- Job: keeps a rubber ball socket in the underside of a mower's floating shell. The shell snaps onto a ball stud there.
- Datum: the socket's axis, and its lower face as z = 0.
- Socket: ring of 20 mm outside diameter, in a cup whose mouth is level with z = 0.
- Two screw bosses, also level with z = 0, at x = ±22.5, for 3.9 mm thread-forming screws.
- Ball centre at z = +8. The stud's neck, 5 mm thick, comes up from below and leans up to 15.5° along x, and up to 17° to the sides.
- Load: 72 N downward through the rubber, when someone carries the mower by its shell.
- Wet grass and hose water.
- 24,000 a year.

This is a flat plate with three holes, wanted 24,000 times a year, so it is pierced and blanked in one stroke. Stainless 304 needs no coating in the wet.

The middle hole lies between two limits. The leaning neck reaches 9.5 × tan 17° + 2.6 = 5.5 mm from the axis at the plate's lower face. A hole of 12.5 mm leaves it 0.7 mm, and still leaves 3.75 mm of steel under the rubber all round.

The outline is a rounded lozenge, 56 mm long and 30 mm wide, broad at the hole where the bending is greatest. There 17.4 mm of steel is left. As a beam on its two screws, with the load in the middle, it sees 72 × 45 / 4 = 810 N·mm. At 1.5 mm thick that is 125 MPa, below the yield of soft 304. The screw holes are 4.5 mm.

The model, in CadQuery:

```python
"""Socket retainer. z = 0 is its lower face; its upper face, at z = 1.5, lies against the socket, at the brief's z = 0."""

import cadquery as cq

CLEAR_D = 4.5
RETAINER_T, RETAINER_HOLE_D, RETAINER_SCREW_X = 1.5, 12.5, 22.5


def both(points):
    """The points, followed by their mirror images across the x axis, in reverse order."""
    return [*points, *((x, -y) for x, y in reversed(points))]


RETAINER_SHAPE = both([(-RETAINER_SCREW_X - 5.5, -5), (0, -16), (RETAINER_SCREW_X + 5.5, -5)])

plate = (
    cq.Workplane("XY")
    .polyline(RETAINER_SHAPE)
    .close()
    .extrude(RETAINER_T)
    .edges("|Z")
    .edges("<Y or >Y")
    .fillet(14)
    .edges("|Z")
    .edges("<X or >X")
    .fillet(4)
)

result = (
    plate.faces(">Z")
    .workplane(origin=(0, 0, 0))
    .hole(RETAINER_HOLE_D)
    .faces(">Z")
    .workplane(origin=(0, 0, 0))
    .pushPoints([(-RETAINER_SCREW_X, 0), (RETAINER_SCREW_X, 0)])
    .hole(CLEAR_D)
)
```
